Two M6 bolts clamp a robot's camera mast to a hollow steel cross beam, passing horizontally through its full 50 mm width. The beam's walls are only 2.5 mm thick and would cave in under the bolts. A piece is wanted round each bolt that carries the clamping force from wall to wall, about 6 kN, and stays in place when the bolt is drawn. Both walls are drilled 10.2 mm at each bolt, so that the piece can pass through them. The mast pulls each bolt with up to 3.7 kN when its head is knocked. Yearly need: 24.

This is a plain strut with a bolt through it, so I cut it from S235 tube, the same steel as the beam, which welds without trouble. An outside diameter of 10 mm and a wall of 1.5 mm leave a 7 mm bore, half a millimetre round the bolt.

The ring's area is π/4 × (10² − 7²) = 40 mm². Under 6 kN it is pressed with 150 MPa, below the yield of 235.

The length is 50 mm, equal to the beam's width. Shorter, it would let the walls bend in before it took any load; longer, it would hold the mast's plate off the beam. After welding, both ends are dressed flush, and the coat goes on with the frame.

The part in CadQuery (millimetres):

```python
"""Long sleeve."""

import cadquery as cq

BEAM_W = 50
LONG_SLEEVE = (10, 1.5)


def round_tube(d, wall, length):
    return cq.Workplane("XY").circle(d / 2).circle(d / 2 - wall).extrude(length)


result = round_tube(*LONG_SLEEVE, BEAM_W)
```
